A sheet dome covers the wiring on top of a food robot's base plate. One post in the middle holds it down. Heights count from the plate's top face.

- Plate: M10 x 1 thread at the centre, 13.5 mm deep.
- Dome: its stiffened apex has a flat seat, 24 mm across with a 9 mm hole, which must stop at 105.1 mm. There the rim's O-ring has its right squeeze.
- Over that seat lie 11.9 mm of metal, a 1.5 mm sealing washer and an M8 cap nut with 9.6 mm of depth.
- The nut is tightened with 10 N m. The O-ring pushes the dome up with 3.8 kN.
- The nut must not be able to crush the dome or over-squeeze the O-ring.
- The upper end passes through the dome's seal into a zone washed with chlorinated cleaners.
- 200 a year.

The dome's height has to come from metal, not from the fitter's feel. So the post is a 20 mm bar with a shoulder at 105.1 mm, and the nut clamps the dome's seat on it.

It is turned from 316 bar, since a leak under the cap nut would bring the cleaners to its tip. Below, an M10 x 1 thread with a 2 mm relief lets the 20 mm face seat on the plate. The end reaches 12 mm down and stays 1.5 mm off the end of the plate's thread. The O-ring's 3.8 kN gives 3,800/55 = 69 MPa in the 8.4 mm relief.

Above, the M8 stud is 22 mm long. The stack takes 13.4 mm, so 8.6 mm enter the nut, a full diameter, and 1 mm is left before it bottoms. At 10 N m the stud carries about 6 kN.

Two flats, 17 mm across and 15 mm long, lie near the top, where a spanner reaches them before the dome goes on.

The model, in CadQuery:

```python
"""Dome post; z counts from the plate's underside, 19 mm below its top face.

Its shoulder stops the dome's seat, so that the nut can't draw the dome down any further.
"""

import cadquery as cq

PLATE_T = 19
DOME_H = 117
DOME_T = 1.9
DOME_TOP = PLATE_T + DOME_H
CROWN_T = 10
POST_D = 20
POST_THREAD = 12
POST_STUD = 22
POST_STUD_D = 8
POST_TOP = DOME_TOP - DOME_T - CROWN_T
POST_FLATS, POST_RELIEF = (17, POST_TOP - 30, POST_TOP - 15), (8.4, PLATE_T - 2, 2)
POST_HOLE_D = 10

tip, top = PLATE_T - POST_THREAD, POST_TOP + POST_STUD
root, start, width = POST_RELIEF
across, low, high = POST_FLATS

# Half section, with its chamfers
part = (
    cq.Workplane("XZ")
    .polyline([
        (0, tip),
        (POST_HOLE_D / 2 - 0.8, tip),
        (POST_HOLE_D / 2, tip + 0.8),
        (POST_HOLE_D / 2, start),
        (root / 2, start),
        (root / 2, start + width),
        (POST_D / 2 - 0.5, PLATE_T),
        (POST_D / 2, PLATE_T + 0.5),
        (POST_D / 2, POST_TOP - 0.5),
        (POST_D / 2 - 0.5, POST_TOP),
        (POST_STUD_D / 2, POST_TOP),
        (POST_STUD_D / 2, top - 0.9),
        (POST_STUD_D / 2 - 0.9, top),
        (0, top),
    ])
    .close()
    .revolve(360, (0, 0), (0, 1))
)

flats = (
    cq.Workplane("XY", origin=(0, 0, low))
    .pushPoints([(0, s * (across / 2 + 10)) for s in (1, -1)])
    .box(3 * across, 20, high - low, centered=(True, True, False))
)

result = part.cut(flats)
```
